Four battery leads, 5.5 mm thick, run forward to solder pads on a drone's speed controller. They come from sockets screwed to another plate above, which takes the pull of the packs' plugs. People tug at the leads when they unscrew the sockets to lift that plate off, and the pull must not reach the solder. Design a support for them, 26 mm behind the nearest pads, on a flat plate 3 mm thick.

Heights are from the plate's top and x from the craft's centre line. The leads arrive at the pads at x = ±3.5 and ±15.5, about 12 mm up. The plate has 3.4 mm holes at x = ±17 and ±23.5 on the support's line, and a cable tie can pass through the outer two.

A camera lead, 2.5 mm thick, and a flat lead, 4 mm wide, already lie on the plate at x = -9 and 9. They have plugs on, so nothing can be threaded over them. 300 a year.

The shape is a small block with hollows on top and below, which nylon powder printing makes without a mould. PA12 is tough enough for a tie pulled tight.

Four round seats of 5.5 mm lie at x = ±3.5 and ±15.5, at 14.8 and 12.3 mm, so the leads run on to their pads almost level. They lie about half sunk. The top slopes down to both sides, and a tie through the outer plate holes presses all four into their seats.

Two arches, 6 mm wide and 7 mm high, are open below. The block is set down over the camera and video leads with their plugs on.

Two pegs, 2.8 mm thick and 2.5 mm long, drop into the inner holes and take the pull along the leads. They end short of the plate's underside. The block is 46 mm wide and 6 mm long.

The part in CadQuery (millimetres):

```python
"""Lead saddle. Takes the pull of the battery leads off their pads; it is set down over the video and camera leads, which lie in its arches.
z = 0 is the ground, where the craft stands on its bolt heads; the top of the plate under the saddle is Z_DECK, at z = 18.2."""

import cadquery as cq

PLATE_T = 3
ARM_T = 10
Z_BOTTOM = 2.2  # the height of an M4 button head
Z_ARM = Z_BOTTOM + PLATE_T
Z_ARM_TOP = Z_ARM + ARM_T
Z_DECK = Z_ARM_TOP + PLATE_T
CLEAR = {2: 2.2, 2.5: 2.7, 3: 3.4, 4: 4.5}
PLUS_PAD = (3.5, -45)
MINUS_PAD = (15.5, -54)
LEAD_Z = (33, 30.5)
SADDLE_HALF = 23
SADDLE_W = 6
ARCH_X = 9
ARCH_W = 6
PEG_X = 17
BATTERY_D = 5.5


def flipped(points, sx=1, sy=1):
    return [(sx * x, sy * y) for x, y in points]


def both_sides(half):
    """A closed outline from its right half, given from the top down."""
    return half + flipped(half[::-1], sx=-1)


LEAD_SEATS = [(pad[0], z) for pad, z in zip((PLUS_PAD, MINUS_PAD), LEAD_Z)]

arches = (
    cq.Workplane("XZ", origin=(0, 0, Z_DECK))
    .pushPoints([(ARCH_X, 0), (-ARCH_X, 0)])
    .rect(ARCH_W, 14)
    .extrude(SADDLE_W, both=True)
    .edges("|Y")
    .fillet(2)
)

pegs = (
    cq.Workplane("XY", origin=(0, 0, Z_DECK))
    .pushPoints([(PEG_X, 0), (-PEG_X, 0)])
    .circle(CLEAR[3] / 2 - 0.3)
    .extrude(-(PLATE_T - 0.5))
)

saddle = (
    cq.Workplane("XZ")
    .polyline(both_sides([LEAD_SEATS[0], (SADDLE_HALF, LEAD_Z[1] - 1), (SADDLE_HALF, Z_DECK)]))
    .close()
    .extrude(SADDLE_W / 2, both=True)
    .pushPoints(both_sides(LEAD_SEATS))
    .circle(BATTERY_D / 2)
    .cutBlind(SADDLE_W, both=True)
    .cut(arches)
    .union(pegs)
)

result = saddle
```
